This shell joins a strut's lower fork to its guide tube and encloses the drive. Heights count from the fork's face. The fork has a 70 mm recess 3 deep, four M6 screws reaching 10 in at radius 40, at ±70° and ±110° from the electronics box, and a 5 mm dowel at 90°, radius 41. A 56 mm brake starts at height 2, a 66 mm drive runs from 18 to 102, and an 83 mm flange and sleeve from 131 to 152. There the tube's 103.8 mm flange, 6 thick, must rest, under a clamping ring with an 8.1 mm spigot of the same diameter and eight M5 screws at radius 46.5, reaching 9.7 in. The box saddles a 108 mm cylinder, with M3 screws at heights 21 and 135, and needs an opening of 95 × 42 about height 78. Cable loops need 12 mm round the drive. Axial load is 7.4 kN either way; 120 a year.

The outside is given by the box's saddle: 108 mm. Inside, I chamber the middle to 96 mm, which leaves a 6 mm wall and 15 mm round the drive for the cable loops.

Above the chamber an 18 mm ledge closes in to 84 mm. The sleeve passes through it, the tube's flange rests on it, and it has depth for the eight M5 threads. The rim above is 14 mm deep. Flange and spigot add up to 14.1 mm, so the ring clamps the flange and not the rim.

The floor is 12 mm thick for the M6 threads, with a 64 mm hole that clears the brake. A 2.8 mm spigot centres the fork.

The window is 100 × 44 mm with 8 mm corners. About 1,650 mm² of wall remains beside it, so 7.4 kN makes a mean stress of 4.5 MPa.

It is turned from thick 6061-T6 tube, then drilled and milled.

CAD program (FreeCAD, mm):

```python
"""Drive housing."""

import math
import FreeCAD as App
import Part
from FreeCAD import Vector

M3_D = 3
M5_D, M5_PITCH, M5_CORE = 5, 0.8, 4.2  # ISO 261 thread, tap drill
M6_D = 6
RUN_OUT = 3  # pitches of drilled hole under a blind thread
POINT_ANGLE = 140
EDGE = 0.5  # lead-in chamfer
SMALL_EDGE = 0.3
SLIP = 0.2  # off a large pilot
FORK_H = 48
SPIGOT_D = 70
SPIGOT_H = 2.8
FORK_SCREW_R, FORK_SCREW_ANGLES = 40, (20, 160, 200, 340)
DOWEL_R = 41
DOWEL_TIGHT = 4.98
HOUSING_D, HOUSING_L, HOUSING_CHAMFER = 108, 166, 6
HOUSING_BORE, FLOOR_BORE, FLOOR_T = 96, 64, 12
LEDGE_BORE, LEDGE_L, RIM_BORE, RIM_DEPTH = 84, 18, 104, 14
WINDOW_L, WINDOW_W, WINDOW_R = 100, 44, 8  # under the side box
SHOULDER_SCREWS, SHOULDER_SCREW_R, SHOULDER_TAP_DEPTH = 8, 46.5, 11.5
BOX_Z = 126
BOX_SCREW_X = 57
Z_HOUSING = FORK_H
# (diameter, z, chamfer)
HOUSING_OUTSIDE = [
    (SPIGOT_D - SLIP, -SPIGOT_H, EDGE), (SPIGOT_D - SLIP, 0, 0),
    (HOUSING_D - 2 * HOUSING_CHAMFER, 0, 0), (HOUSING_D, HOUSING_CHAMFER, 0),
    (HOUSING_D, HOUSING_L, SMALL_EDGE)]
HOUSING_INSIDE = [
    (FLOOR_BORE, -SPIGOT_H, EDGE), (FLOOR_BORE, FLOOR_T, EDGE),
    (HOUSING_BORE, FLOOR_T, 0), (HOUSING_BORE, HOUSING_L - RIM_DEPTH - LEDGE_L, 0),
    (LEDGE_BORE, HOUSING_L - RIM_DEPTH - LEDGE_L, 0), (LEDGE_BORE, HOUSING_L - RIM_DEPTH, EDGE),
    (RIM_BORE, HOUSING_L - RIM_DEPTH, 0), (RIM_BORE, HOUSING_L, EDGE)]


def polar(r, angle):
    return r * math.cos(math.radians(angle)), r * math.sin(math.radians(angle))


def circle_of(r, angles):
    return [polar(r, a) for a in angles]


def chamfered(outside, bore):
    """The closed outline of a section in the XZ plane, its chamfers cut."""
    corners = [(Vector(d / 2, 0, z), size) for d, z, size in outside + bore[::-1]]
    outline = []
    for i, (at, size) in enumerate(corners):
        if size:
            before = corners[i - 1][0]
            after = corners[(i + 1) % len(corners)][0]
            outline += [at + (before - at).normalize() * size, at + (after - at).normalize() * size]
        else:
            outline.append(at)
    return outline


def revolved(outline):
    face = Part.Face(Part.makePolygon(outline + outline[:1]))
    return face.revolve(Vector(0, 0, 0), Vector(0, 0, 1), 360)


def point_length(d):
    return d / 2 / math.tan(math.radians(POINT_ANGLE / 2))


def tapped(d, pitch, core, depth):
    """A blind thread with its drilled run-out."""
    drill_depth = depth + RUN_OUT * pitch
    return revolved([
        Vector(0, 0, 0),
        Vector((d + pitch) / 2, 0, 0),
        Vector(d / 2, 0, -pitch / 2),
        Vector(d / 2, 0, -depth),
        Vector(core / 2, 0, -depth),
        Vector(core / 2, 0, -drill_depth),
        Vector(0, 0, -drill_depth - point_length(core))])


FORK_SCREWS = circle_of(FORK_SCREW_R, FORK_SCREW_ANGLES)

housing = revolved(chamfered(HOUSING_OUTSIDE, HOUSING_INSIDE))

holes = [Part.makeCylinder(M6_D / 2, FLOOR_T, Vector(y, x, 0)) for x, y in FORK_SCREWS]
holes.append(Part.makeCylinder(DOWEL_TIGHT / 2, FLOOR_T, Vector(0, DOWEL_R, 0)))

shoulder_tap = tapped(M5_D, M5_PITCH, M5_CORE, SHOULDER_TAP_DEPTH)
shoulder_angles = [i * 360 / SHOULDER_SCREWS for i in range(SHOULDER_SCREWS)]
for x, y in circle_of(SHOULDER_SCREW_R, shoulder_angles):
    holes.append(shoulder_tap.translated(Vector(x, y, HOUSING_L - RIM_DEPTH)))

side_z = BOX_Z - Z_HOUSING
side_x = HOUSING_D / 4
side_depth = HOUSING_D / 4 + 1  # 1 mm proud of the housing
window = Part.makeBox(side_depth, WINDOW_W, WINDOW_L,
                      Vector(side_x, -WINDOW_W / 2, side_z - WINDOW_L / 2))
window = window.makeFillet(WINDOW_R, [e for e in window.Edges if e.BoundBox.XLength > 1])
holes.append(window)
for z in (side_z - BOX_SCREW_X, side_z + BOX_SCREW_X):
    holes.append(Part.makeCylinder(M3_D / 2, side_depth, Vector(side_x, 0, z), Vector(1, 0, 0)))

result = housing.cut(holes)
Part.show(result)
```
